- Datum: end joint of a prosthetic finger, x to the tip, z to the back, mm. The part is the skeleton of the fingertip and turns 72° on this joint.
- It works in a 7.6 slot of the previous segment, which gives 5.8 radius round the axis, on a 2.5 pin that must be fast in it. Beyond that radius the slot is open to the front, above forward of x −4.9, and below forward of a wall that slopes from (−4.9, 2) through (−8, −1) to (−12, −10); what stands out further than 5.8 must swing there.
- A link 1.5 thick, with eyes of 2.5 radius, pulls on a 2.02 pin at (1.9, −5.2).
- A return spring, 3.6 diameter, hooks on another 2.02 pin at (−2.1, 3.1). Both come from behind.
- Soft fingertips stretch over the front and must stay on. The shortest starts at x 6, is 25 long and 12.4 high, thins to 10.5 before its rounded end and curves down from 10° to 34°.
- Load: 30 N at the tip, 35 from the joint, bending it back.
- Rain and sweat; 800 a year.

Thirty newtons at 35 mm make 1.05 N m at the joint. The link acts 4.7 mm from the axis, so its pin sees about 225 N. The blade inside the fingertip is 4.4 × 7 mm and carries about 38 MPa at its root (0.85 N m / 22.6 mm³). That is too near the 48 MPa yield of printed nylon, so the core is milled from aluminium 6061-T6.

A plate 7 mm thick leaves 0.3 mm a side in the slot. Two slots open to the rear: 4 mm wide for the spring and 2 mm for the link. The cheeks beside them hold the pins, whose seats are reamed 0.02 mm under size for a press fit.

The blade slopes 18° down to follow the fingertip's curve and ends in a 5.2 mm bulb, which holds the soft tip on. About 4 mm of the shortest tip remains ahead of it. Inner corners of 1.6 mm or more suit the end mill.

CAD program (OpenSCAD, mm):

```openscad
// Short core.

$fn = 96;

PRESS = 0.02;
PIVOT_D = 2.5; // ISO 2338 dowels, and the smaller pins
PIN_D = 2;
PIVOT_SEAT = PIVOT_D - PRESS;
PIN_SEAT = PIN_D;
CORE_W = 7;
LEVER_R = 5.5;
LEVER_ANGLE = -70;
HOOK_R = 3.7;
HOOK_ANGLE = 124;
FORK_SLOT = 2;
CORE_R = 5.5;
CORE_LUG = 2.7;
CORE_SLOTS = [[4, 2.2, -35], [FORK_SLOT, 2.9, 22]]; // for spring and link: width, distance and direction of the floor
CORNER_R = 1.6; // left by the end mill
EDGE_R = 0.6;
CAP_START = 6;
CAP_DROP = 0.6;
BLADE_NECK = 2.2; // half heights
BLADE_BULB = 2.6;
BLADE_SLOPE = 18;
BLADE = 18.5; // to the middle of the bulb

function polar(r, angle) = r * [cos(angle), sin(angle)];

LEVER = polar(LEVER_R, LEVER_ANGLE);
HOOK = polar(HOOK_R, HOOK_ANGLE);
LUG_FRONT = -60;

// Head, spring ear and link lug.
module head() {
    rise = LUG_FRONT + 90;
    lug_end = LEVER + polar(CORE_LUG, LUG_FRONT);
    corner_y = lug_end.y + (CAP_START - lug_end.x) * tan(rise);

    hull() {
        circle(CORE_R);
        translate(HOOK) circle(CORE_R - HOOK.y);
        translate(LEVER) circle(CORE_LUG);
        translate([CAP_START - EDGE_R, CORE_R - EDGE_R]) circle(EDGE_R);
        translate([CAP_START - EDGE_R, corner_y + EDGE_R * tan((90 - rise) / 2)]) circle(EDGE_R);
    }
}

// A blade whose bulb keeps the cap on.
module blade() {
    translate([CAP_START, -CAP_DROP]) rotate(-BLADE_SLOPE)
        offset(r = -2 * CORNER_R) offset(delta = 2 * CORNER_R) {
            translate([-2, -BLADE_NECK]) square([BLADE + 2, 2 * BLADE_NECK]);
            translate([BLADE, 0]) circle(BLADE_BULB);
        }
}

module core_outline() {
    offset(r = -CORNER_R) offset(delta = CORNER_R) {
        head();
        blade();
    }
}

difference() {
    rotate([90, 0, 0])
        linear_extrude(CORE_W, center = true)
            difference() {
                core_outline();
                circle(d = PIVOT_SEAT);
                for (pin = [LEVER, HOOK])
                    translate(pin) circle(d = PIN_SEAT);
            }
    for (slot = CORE_SLOTS) {
        wide = slot[0];
        floor_x = slot[1];
        angle = slot[2];
        rotate([0, -angle, 0])
            translate([floor_x - 3 * CORE_R, -wide / 2, -2.5 * CORE_R])
                cube([3 * CORE_R, wide, 5 * CORE_R]);
    }
}
```
